We need the wheel axle for a 38 kg indoor robot, 300 a year. It takes the wheel's load off the gear motor and passes on its torque: 2.7 N m rated, 5 N m peak, 110 rpm.

Distances run outward from the gearbox's front face:
- Motor shaft: 8 mm, ends at 22. A flat 3 mm off centre runs from 6 to 22.
- Hub: 20 mm bore up to 31, with 5.5 mm access holes at 11 and 18.
- Two 6901 bearings (12 × 24 × 6) from 31 to 43.
- Loose 12 mm bore spacer from 43 to 51.
- Wheel boss from 51 to 65: 12 mm bore, keyway for a 4 × 4 × 10 key centred at 58.
- Washer 4 mm thick, then an M8 lock nut 9.2 mm high.

The wheel's mid-plane is at 45. Allow 190 N there, half the robot's weight on one wheel. Dry indoor use; the wheel comes off for service.

The axle joins a flatted 8 mm shaft to a keyed wheel, and its bearing seat must run true to both. I turn it from stainless 303, which cuts cleanly and needs no plating on the seats. Seats and thread are cut in one grip.

The inner end is an 18 mm socket, which leaves 1 mm all round in the hub. Its 8.05 mm bore takes 16 mm of motor shaft. Two M5 set screws bear on the flat, in line with the access holes.

A 15 mm shoulder stops the first bearing on its inner ring only. From there 12 mm runs through bearings, spacer and boss, and M8 clamps the stack. The thread starts 1 mm inside the boss, so the nut pulls on the boss and not on the step.

The keyway is 2.5 mm deep. At 5 N m the key sees 5,000 / 6 = 833 N. Only 4 − 2.5 = 1.5 mm of it stands in the wheel's boss, so over its 6 mm straight flank that is 833 / (1.5 × 6) = 93 MPa there. The axle's own flank is deeper and sees less. Treated as a 9.5 mm round, the keyed section has 30 MPa of shear.

The model, in build123d:

```python
"""Axle, drawn from its inner end, which lies 6 mm outward from the gearbox's front face; z runs outward.
The values named X count from the robot's middle, where the gearbox's front face lies at ARM_X."""

from build123d import *

ARM_X = 151
ARM_T = 5
MOTOR_SHAFT = 8
HUB_L = 38
AXLE_D = 12
WHEEL_BEARING_W = 6
AXLE_X, SOCKET_D, SOCKET_L, SOCKET_DEEP, AXLE_SHOULDER, AXLE_L = 157, 18, 22, 19, 15, 73
SET_SCREWS_X, KEY_X, KEY_W, KEY_L, KEY_DEEP = (162, 169), 209, 4, 10, 2.5  # DIN 6885
HUB_X = ARM_X + ARM_T
BEARING_X = HUB_X + HUB_L - 2 * WHEEL_BEARING_W
SPACER_L = 8
BOSS_L = 14
NUT_X = HUB_X + HUB_L + SPACER_L + BOSS_L
UP = (Align.CENTER, Align.CENTER, Align.MIN)


def facing(at, way, x_way=None):
    """The place of something whose z axis points that way."""
    return Plane(at, x_dir=x_way or ((1, 0, 0) if abs(Vector(way).X) < 0.5 else (0, 0, 1)), z_dir=way).location


def turned(profile):
    """A round piece from its half section, given as (diameter, z)."""
    with BuildPart() as piece:
        with BuildSketch(Plane.XZ):
            Polygon(*[(d / 2, z) for d, z in profile], align=None)
        revolve(axis=Axis.Z)
    return piece.part


shoulder, thread = BEARING_X - AXLE_X, NUT_X - 1 - AXLE_X
with BuildPart() as axle:
    add(turned([(MOTOR_SHAFT + 0.85, 0), (SOCKET_D - 1, 0), (SOCKET_D, 0.5), (SOCKET_D, SOCKET_L), (AXLE_SHOULDER, SOCKET_L), (AXLE_SHOULDER, shoulder), (AXLE_D, shoulder),
                (AXLE_D, thread - 0.5), (AXLE_D - 1, thread), (8, thread), (8, AXLE_L - 0.8), (6.4, AXLE_L), (0, AXLE_L),
                (0, SOCKET_DEEP + 2.3), (MOTOR_SHAFT + 0.05, SOCKET_DEEP), (MOTOR_SHAFT + 0.05, 0.4)]))
    with Locations(*[facing((0, 0, x - AXLE_X), (1, 0, 0)) for x in SET_SCREWS_X]):
        Cylinder(5 / 2, SOCKET_D, align=UP, mode=Mode.SUBTRACT)  # M5
    with BuildSketch(Plane(facing((AXLE_D / 2 - KEY_DEEP, 0, KEY_X - AXLE_X), (1, 0, 0)))):
        SlotOverall(KEY_L, KEY_W)  # DIN 6885 A 4 x 4
    extrude(amount=KEY_W, mode=Mode.SUBTRACT)

result = axle.part
```
